In the base joint of a robot arm, this part joins the gear's output to the turning shoulder and holds the inner ring of the main bearing. Datum: the bearing's lower face; angles anticlockwise from above.

- Gear output below: face at −2.6 mm, 10 mm bore, four M4 on a 21 mm circle, 3 mm dowel 10.5 mm off the axis at 0°.
- Bearing: 50 mm bore, 5 mm high; its inner ring ends at 55.45 mm diameter, its outer ring starts at 55.55.
- Above: a clamp flange from 5 to 12 mm, then the shoulder, both with 10 mm bores. Four M4 bolts come down on a 42 mm circle; a 3 mm dowel stands at 21 mm radius and 90°. Both circles start at 45°.
- The foot leaves room to 57 mm diameter and −3 mm.
- Torque 27 N m, 37 at peak. The bearing takes the tilt.

Five a year.

Gear, bearing, flange and shoulder must share one axis, so I turn the part from 6061 bar with its bearing seat and both pilots about one centre. The upper pilot is long: it passes through the flange and 2 mm into the shoulder, and centres both.

The seat is 49.99 mm across. It is 4.9 mm high under a 5 mm ring, so the flange lands on the ring and the bolts really clamp it. The shoulder under the ring is 55 mm across; it backs the inner ring and stays off the outer one.

Between the gear's face and the top of the seat the disc is 7.5 mm thick. That sinks the four gear screws flush below the flange and gives the shoulder's bolts 7.5 mm of M4 thread. On their 42 mm circle, 37 N m is 1.8 kN, shared by the grip of four bolts and a dowel pressed into the disc. The gear's dowel has a sliding fit, so that the hub lifts off.

The model, in CadQuery:

```python
"""Turntable hub."""

import math
import cadquery as cq

CLEAR = {2: 2.4, 2.5: 2.9, 3: 3.4, 4: 4.5, 5: 5.5, 6: 6.6, 8: 9}
SINK = 2.24  # ISO 10642 head over thread
LEAD_IN = 0.3  # the chamfer at the mouth of each reamed hole
SHOULDER_H = 123
J1_FACE = 76
SLEW_BORE = 50
SLEW_D = 61
SADDLE_PCD = 42
BEARING_W = 5
FLANGE_T = 2.5
OUTPUT_PCD = 21
PILOT_D = 10
DOWEL_D = 3
SNUG = 0.01  # the play of the matched fit that centres the bearing
NIP = 0.1  # how far the seat stays below the top of the bearing's ring, so that the bolts clamp the ring
SADDLE_BASE = -35


def polar(r, angle):
    return r * math.cos(math.radians(angle)), r * math.sin(math.radians(angle))


def bolt_circle(d):
    return [polar(d / 2, 45 + 90 * k) for k in range(4)]


OUTPUT_SCREWS = bolt_circle(OUTPUT_PCD)
DOWEL_AT = (OUTPUT_PCD / 2, 0)
HUB_FACE_Z = -FLANGE_T - NIP
PILOT = PILOT_D / 2 - 0.015
SADDLE_BOLTS = bolt_circle(SADDLE_PCD)
SADDLE_DOWEL = (0, SADDLE_PCD / 2)
SLEW_RACE, TURNTABLE = (SLEW_BORE + SLEW_D) / 4, SHOULDER_H + SADDLE_BASE - J1_FACE  # the bearing's pitch radius; the seat of the shoulder's saddle above the bearing's lower face
TURNTABLE_RIM = SLEW_RACE - 0.25
TURNTABLE_HUB = BEARING_W - NIP


def make_turntable_hub():
    """On the gear's output, in the bearing's inner ring; its long pilot centres the flange and the shoulder's saddle"""
    seat, shoulder, top = (SLEW_BORE - SNUG) / 2, TURNTABLE_RIM, TURNTABLE_HUB
    flange = cq.Workplane("XY").circle(shoulder).extrude(HUB_FACE_Z).faces("<Z").edges().chamfer(0.3)
    ring = cq.Workplane("XY").circle(seat).extrude(top).faces(">Z").edges().chamfer(0.4)
    pilot = (
        cq.Workplane("XY", origin=(0, 0, -FLANGE_T - 2))
        .circle(PILOT)
        .extrude(TURNTABLE + 2 + FLANGE_T + 2)
        .faces("<Z or >Z")
        .edges()
        .chamfer(0.4)
    )
    upper = cq.Workplane("XY", origin=(0, 0, top))
    lower = cq.Workplane(cq.Plane((0, 0, HUB_FACE_Z), (1, 0, 0), (0, 0, -1)))
    return (
        flange.union(ring)
        .union(pilot)
        .copyWorkplane(upper)
        .pushPoints(OUTPUT_SCREWS)
        .cskHole(CLEAR[4], SINK * 4, 90)
        .copyWorkplane(lower)
        .pushPoints([DOWEL_AT])
        .cskHole(DOWEL_D + 0.03, DOWEL_D + 0.03 + 2 * LEAD_IN, 90)
        .copyWorkplane(upper)
        .pushPoints([SADDLE_DOWEL])
        .cskHole(DOWEL_D - 0.02, DOWEL_D - 0.02 + 2 * LEAD_IN, 90)
        .copyWorkplane(upper)
        .pushPoints(SADDLE_BOLTS)
        .hole(4)  # a thread at its major diameter
    )


result = make_turntable_hub()
```
